- Encloses the electronics behind a crawler's rising camera head. 200 a year.
- Datum: joint face; x from the middle, z up from the carrier's bottom edge, depth rearward.
- Carrier: 46 x 56.5 mm, M3 threads at x ±17.3, z 3.7 and x ±19.3, z 52.8. A plate 33.8 wide, from z 7.1 to 50.4, stands 3 mm proud and locates the cover.
- Contents: 33 mm square board, z 7.5 to 40.5; its screw heads end at depth 36.6. It senses a magnet outside at z 11, depth 48.5.
- Needs a cable gland M8 x 1.25 and a gas valve M8 x 1, both facing rearward.
- Parked, the lower 33.5 mm sits in a 47 mm trough and needs 2 mm a side for grit. Levers pass at x ±24.1.
- Rising, it moves 4.5 mm back past an edge at depth 49; keep 2 mm clear.
- 1 bar either way, sewage.

The board has to sense a magnet through the wall, which rules out magnetic steel. Aluminium 6061-T6, milled from the billet and anodised, also stands the sewage and the pressure.

The pocket is 34 x 43.5 mm, 0.1 mm a side over the locating plate, and 37.5 mm deep, which clears the screw heads by 0.9 mm. A 4.5 mm floor ends the cover at depth 42, so it passes the edge with 2.5 mm. The floor takes the gland and valve threads at z 45, above the board.

Below z 31.5 the outside narrows from 46 to 42 mm, leaving 2.5 mm a side in the trough. A cove widens it again above, and still leaves about 2 mm at the trough's top. The walls there are 4 mm. At 1 bar they see about 0.5 x 0.1 x 43.5² / 4² = 6 MPa.

The joint face has a groove 2 mm wide and 1.15 mm deep for 1.5 mm cord. The screw heads sit 22 mm down, so M3 x 25 screws reach the carrier. The price is a wall of only 0.6 mm beside each head, outside the seal.

The part in FreeCAD (millimetres):

```python
"""Carrier cover. A deep cup over the roll motor, the slip ring and the head board

y runs rearward and z up; the joint face lies at y = -1, and the carrier's bottom edge at z = -4.
"""

import math

import FreeCAD as App
import Part
from FreeCAD import Vector

CLEAR = {1.6: 1.8, 2: 2.2, 2.5: 2.7, 3: 3.4, 4: 4.5, 5: 5.5, 6: 6.6}
COUNTERBORE = {1.6: 3.3, 2: 4.2, 3: 6, 5: 9}
GROOVE_W = 2
GROOVE_DEPTH = 1.15
GROOVE_OFF = 1.8
BAY_R = 6.2
SILL_Z = -4
CARRIER_W, CARRIER_Z, CARRIER_Y, CUP_END = 46, (SILL_Z, 52.5), (-35, -1), 41
CARRIER_R, CARRIER_FOOT, CARRIER_COVE = 4, 42, (6.2, 27.5)  # it is narrower in the trough, under a cove of that radius and height
CUP_W, CUP_Z, CUP_FLOOR = 34, (3, 46.5), 36.5
CUP_SCREWS = [(s * x, z) for x, z in ((17.3, -0.3), (19.3, 48.8)) for s in (1, -1)]
CARRIER_GLAND, CARRIER_VALVE = (-9, 41), (9, 41)
ASTERN = Vector(0, 1, 0)


def plain(d, depth, place):
    """A drill of diameter d that goes forward from place."""
    return Part.makeCylinder(d / 2, depth, place, ASTERN * -1)


def counterbored(d, seat, depth, place):
    return plain(COUNTERBORE[d], seat, place).fuse(plain(CLEAR[d], depth, place))


def rounded(width, height, radius, at, y, depth):
    """A block with rounded corners round at, an (x, z), that goes rearward from y."""
    block = Part.makeBox(width, depth, height, Vector(at[0] - width / 2, y, at[1] - height / 2))
    return block.makeFillet(radius, [e for e in block.Edges if e.BoundBox.YLength > depth / 2])


def seal_line(width, height, radius, at=(0, 0)):
    """The middle line of the seal round an opening, as a function of an offset from it."""
    return lambda off, y, depth: rounded(
        width + 2 * (GROOVE_OFF + off), height + 2 * (GROOVE_OFF + off), radius + GROOVE_OFF + off, at, y, depth
    )


def groove(line, y, width=GROOVE_W, depth=GROOVE_DEPTH):
    """An O-ring groove along line, to cut into the face that lies at y."""
    return line(width / 2, y, depth).cut(line(-width / 2, y, depth))


CUP = (CUP_W, CUP_Z[1] - CUP_Z[0], BAY_R, (0, sum(CUP_Z) / 2))


def carrier_block():
    (cove, height), (bottom, top) = CARRIER_COVE, CARRIER_Z
    foot, side = CARRIER_FOOT / 2, CARRIER_W / 2
    middle = foot + cove
    end = math.acos((side - middle) / cove)
    arc = [(middle + cove * math.cos(a), height + cove * math.sin(a)) for a in (math.pi, (math.pi + end) / 2, end)]
    right = [Vector(x, CUP_END, z) for x, z in arc]
    left = [Vector(-x, CUP_END, z) for x, z in reversed(arc)]
    foot_left, foot_right = Vector(-foot, CUP_END, bottom), Vector(foot, CUP_END, bottom)
    top_right, top_left = Vector(side, CUP_END, top), Vector(-side, CUP_END, top)
    outline = Part.Wire([
        Part.LineSegment(foot_left, foot_right).toShape(),
        Part.LineSegment(foot_right, right[0]).toShape(),
        Part.Arc(*right).toShape(),
        Part.LineSegment(right[2], top_right).toShape(),
        Part.LineSegment(top_right, top_left).toShape(),
        Part.LineSegment(top_left, left[0]).toShape(),
        Part.Arc(*left).toShape(),
        Part.LineSegment(left[2], foot_left).toShape(),
    ])
    block = Part.Face(outline).extrude(ASTERN * (CARRIER_Y[1] - CUP_END))
    corners = [
        e for e in block.Edges
        if e.BoundBox.YLength > 1 and min(abs(e.CenterOfMass.z - z) for z in CARRIER_Z) < 0.01
    ]
    return block.makeFillet(CARRIER_R, corners)


cup = carrier_block()
cup = cup.cut(rounded(*CUP, CARRIER_Y[1], CUP_FLOOR - CARRIER_Y[1]))
cup = cup.cut(groove(seal_line(*CUP), CARRIER_Y[1]))
for x, z in CUP_SCREWS:
    cup = cup.cut(counterbored(3, CUP_END - CARRIER_Y[1] - 20, CUP_END - CARRIER_Y[1], Vector(x, CUP_END, z)))
for x, z in (CARRIER_GLAND, CARRIER_VALVE):
    cup = cup.cut(plain(8, CUP_END - CUP_FLOOR, Vector(x, CUP_END, z)))  # M8 x 1.25 for the gland, M8 x 1 for the valve

result = cup.removeSplitter()
Part.show(result)
```
